For the anticlockwise rotors of a spraying drone we mould blades in two shots, since no wall may pass 8 mm. This is the first shot, round which the second forms the skin.

Radii are from the blade's pivot:

| Radius, mm | Chord × thickness, mm | Pitch |
|---|---|---|
| 50 | 60 × 16 | 0° |
| 128 | 92 × 13.2 | 19° |
| 230 | 103 × 11 | 16° |
| 330 | 87 × 9 | 12.5° |
| 450 | 68 × 6.5 | 10° |

- A 5 mm aluminium eye, 53 mm wide, ends at 50 mm. Its end has a dovetail slot, 11 mm wide at the mouth, widening by 12° a side and 13 mm deep. Core and eye go into the second mould as one.
- Molten plastic must not push the core off centre.
- The skin must bond to it.
- Carbon-filled plastics aren't available.
- 4,000 a year.

Skin and core should be one material, so that they bond and shrink alike: glass-filled nylon, PA6-GF30. The core follows the blade's twist and takes 5/16 of its thickness. At the root that is 5 mm, level with the eye, and leaves 5.5 mm of skin on each face. I run the core out to about 490 mm, where the whole blade is under 6 mm thick, so that no wall comes near the limit.

Across the chord it stays back from both edges, so that the skin closes round it.

A dovetail 10 mm long drops into the eye's slot and holds the two together on the way into the second mould. It leaves 3 mm free at the slot's end for the new plastic.

Twenty-two pairs of 4 mm pips, one pip of each pair on either face, reach the blade's finished faces. They rest on the mould and centre the core. They stand in two rows, each a quarter of the core's width in from its edge, with a pair every 38 mm from 88 to 473 mm. A single row of three pairs, 154 mm apart, wouldn't keep the core centred between them: midway it is at most 3.4 mm thick, and 1 bar more melt pressure on one face than on the other bows it by over 5 mm, where the skin has only 3.7 mm. With pairs every 38 mm the same pressure bows it by about 0.2 mm between them, and by about 0.7 mm at its free end, 19 mm past the last pairs, where the skin has 2 mm.

The skin needs an opening for each of the 44 pips, and I ask its designer to draw them to match; two side by side take up to 8 mm of the chord on each face.

CAD program (build123d, mm):

```python
"""Anticlockwise blade core."""

import functools
import math
from build123d import *

BLADE_AT = 46
BLADE_ROOT_T = 16
BLADE_ROOT_R = 30
BLADE_ROOT_END = 50
BLADE_DRAFT = 2
EYE_T = 5
EYE_COVER = 3.5
DOVETAIL_L = 10
DOVETAIL_W = 11
DOVETAIL_ANGLE = 12
ROTOR_D = 1422  # 56 inch
BLADE = [(BLADE_ROOT_END, BLADE_ROOT_R, -BLADE_ROOT_R, 0, BLADE_ROOT_T, 0, 1), (64, 30, -31, 1, 15.8, 0.2, 0.9), (92, 31, -41, 10, 15, 1.8, 0.35), (128, 34, -58, 19, 13.2, 4.3, 0), (175, 38, -70, 19, 12, 7.3, 0),
         (230, 37, -66, 16, 11, 11, 0), (330, 33, -54, 12.5, 9, 17, 0), (450, 27, -41, 10, 6.5, 25, 0), (570, 20, -30, 8, 4.2, 34, 0), (635, 11, -25, 7, 3, 39, 0), (ROTOR_D / 2 - BLADE_AT, -4, -22, 7, 2, 41, 0)]
BLADE_CORE = [(BLADE_ROOT_END, EYE_COVER / BLADE_ROOT_R / 2, 1 - EYE_COVER / BLADE_ROOT_R / 2), (92, 0.06, 0.93), (128, 0.045, 0.78), (230, 0.045, 0.67), (330, 0.06, 0.6), (450, 0.1, 0.48), (490, 0.14, 0.4)]
CORE_SHARE = EYE_T / BLADE_ROOT_T
CORE_PIP_D = 4
CORE_PIP_ROWS = (6, *range(9, 28, 2))  # every 38 mm, so that uneven melt pressure can't bow the core far between them
CORE_PIP_SPOTS = (0.25, 0.75)  # shares of the core's width


def sin(degrees):
    return math.sin(math.radians(degrees))


def tan(degrees):
    return math.tan(math.radians(degrees))


def bends(points, closed):
    """Lines and arcs through (corner, radius) pairs."""
    ends = []
    for k, (corner, radius) in enumerate(points):
        if not radius:
            ends.append((corner, None, corner))
            continue
        a, b = (points[k - 1][0] - corner).normalized(), (points[(k + 1) % len(points)][0] - corner).normalized()
        half = a.get_angle(b) / 2
        ends.append((corner + a * (radius / tan(half)), corner + (a + b).normalized() * (radius / sin(half) - radius), corner + b * (radius / tan(half))))
    edges = []
    for k, (start, middle, end) in enumerate(ends):
        if middle is not None:
            edges.append(Edge.make_three_point_arc(start, middle, end))
        if closed or k < len(ends) - 1:
            edges.append(Edge.make_line(end, ends[(k + 1) % len(ends)][0]))
    return Wire(edges)


def anticlockwise(points):
    return points if sum(a[0] * b[1] - a[1] * b[0] for a, b in zip(points, [*points[1:], points[0]])) > 0 else points[::-1]


def sketch(points, plane=Plane.XY):
    """The face inside corners (x, y) or (x, y, radius) on a plane."""
    return plane * Face(bends([(Vector(p[0], p[1]), p[2] if len(p) > 2 else 0) for p in anticlockwise(points)], True))


def inset(points, by):
    """The outline with each side moved inward; by is one size, or one for each side."""
    points = anticlockwise(points)
    sides = [Vector(b[0] - a[0], b[1] - a[1]).normalized() for a, b in zip(points, [*points[1:], points[0]])]
    moves = by if isinstance(by, list) else [by] * len(points)
    out = []
    for k, p in enumerate(points):
        a, b = sides[k - 1], sides[k]
        turn = a.cross(b).Z
        if isinstance(by, list) and abs(turn) < 0.5:
            shift = (Vector(-a.Y, a.X) * moves[k - 1] + Vector(-b.Y, b.X) * moves[k]) / (1 + a.dot(b))
        else:
            shift = (b * moves[k - 1] - a * moves[k]) / turn
        radius = p[2] if len(p) > 2 else 0
        out.append((p[0] + shift.X, p[1] + shift.Y, radius and max(radius - math.copysign(1, turn) * moves[k], 0.3)))
    return out


def prism(points, start, end, plane=Plane.XY, draft=0):
    """A sketch drawn out from start to end; with draft it narrows toward the end."""
    if not draft:
        return Solid.extrude(sketch(points, plane.offset(start)), plane.z_dir * (end - start))
    far = inset(points, abs(end - start) * tan(draft))
    return Solid.make_loft([sketch(points, plane.offset(start)).outer_wire(), sketch(far, plane.offset(end)).outer_wire()], ruled=True)


def rod(start, end, d, end_d=None):
    start, end = Vector(start), Vector(end)
    plane = Plane(start, z_dir=end - start)
    return Solid.make_cone(d / 2, end_d / 2, (end - start).length, plane) if end_d else Solid.make_cylinder(d / 2, (end - start).length, plane)


def post(x, y, z0, z1, d, draft=0):
    return rod((x, y, z0), (x, y, z1), d, d - 2 * abs(z1 - z0) * tan(draft) if draft else None)


def eased(rows, count):
    """Rows of numbers at even steps of the first, on curves through the given rows that never overshoot."""
    rates = [[(v - u) / (b[0] - a[0]) for u, v in zip(a, b)] for a, b in zip(rows, rows[1:])]
    slopes = [rates[0], *([2 * p * q / (p + q) if p * q > 0 else 0 for p, q in zip(a, b)] for a, b in zip(rates, rates[1:])), rates[-1]]
    out = []
    for i in range(count):
        s = rows[0][0] + (rows[-1][0] - rows[0][0]) * i / (count - 1)
        k = max(n for n in range(len(rows) - 1) if rows[n][0] <= s + 1e-9)
        h = rows[k + 1][0] - rows[k][0]
        t = (s - rows[k][0]) / h
        out.append([(1 + 2 * t) * (1 - t) ** 2 * a + t * (1 - t) ** 2 * h * p + t * t * (3 - 2 * t) * b + t * t * (t - 1) * h * q for a, b, p, q in zip(rows[k], rows[k + 1], slopes[k], slopes[k + 1])])
    return out


def blade_line(row, hand, along, up):
    """A point of a section: along is 0 at the leading edge and 1 at the trailing edge, up is -1 on the face and 1 on the back."""
    x, lead, trail, pitch, thick, rise, square_share = row
    edge = 0.5 + (thick / 2 - 0.5) * square_share
    lean = abs(up) * edge * tan(BLADE_DRAFT)
    y = lead - lean + (trail - lead + 2 * lean) * along
    swell = along ** 0.5 * (1 - along) ** 1.5 / 0.325
    camber = 4 * along * (1 - along) * (lead - trail) * 0.045 * min(pitch / 7, 1)
    return Vector(x, hand * y, rise + y * tan(pitch) + camber + up * (edge + (thick / 2 - edge) * swell))


def stations(table):
    """Rows about 20 mm apart, and closer at the root."""
    rows = eased(table, 4 * round((table[-1][0] - table[0][0]) / 19.5) + 1)
    return [*rows[:4], *rows[4:12:2], *rows[12::4]]


BLADE_ROWS, BLADE_SPOTS = stations(BLADE), (0, 0.04, 0.12, 0.25, 0.42, 0.6, 0.8, 1)
CORE_ROWS = [[*row, start, end] for row, (x, start, end) in zip(BLADE_ROWS, stations(BLADE_CORE))]


def core_line(row, hand, along, up):
    """As blade_line, for the core."""
    *section, start, end = row
    mean, back = (blade_line(section, hand, start + (end - start) * along, k) for k in (0, 1))
    return mean + Vector(0, 0, up * CORE_SHARE * (back.Z - mean.Z))


def dovetail(length, r=0):
    return [(BLADE_ROOT_END - x, s * (DOVETAIL_W / 2 + x * tan(DOVETAIL_ANGLE)), r if x else 0) for x, s in ((0, -1), (0, 1), (length, 1), (length, -1))]


def core_root(up):
    return prism(dovetail(DOVETAIL_L), 0, up * EYE_T / 2)


@functools.cache
def aerofoil(line, hand):
    sections = []
    for row in BLADE_ROWS if line is blade_line else CORE_ROWS:
        back, face = ([line(row, hand, t, up) for t in BLADE_SPOTS] for up in (1, -1))
        nose, tail = (line(row, hand, t, 0) for t in (0, 1))
        sections.append(Wire([Edge.make_spline(back, parameters=list(BLADE_SPOTS)), Edge.make_line(back[-1], tail), Edge.make_line(tail, face[-1]),
                              Edge.make_spline(face, parameters=list(BLADE_SPOTS)), Edge.make_line(face[0], nose), Edge.make_line(nose, back[0])]))
    return Solid.make_loft(sections)


def core_pips(hand, up):
    """They centre the core in the second mould, and end flush in the blade's faces."""
    feet = [core_line(CORE_ROWS[k], hand, along, 0) for k in CORE_PIP_ROWS for along in CORE_PIP_SPOTS]
    return [post(p.X, p.Y, p.Z, p.Z + up * BLADE_ROOT_T / 2, CORE_PIP_D, 1) for p in feet]


def core_body(hand):
    return aerofoil(core_line, hand).fuse(core_root(1), core_root(-1))


hand = 1

with BuildPart() as part:
    add([core_body(hand), *[pip & aerofoil(blade_line, hand) for up in (-1, 1) for pip in core_pips(hand, up)]])

result = part.part
```
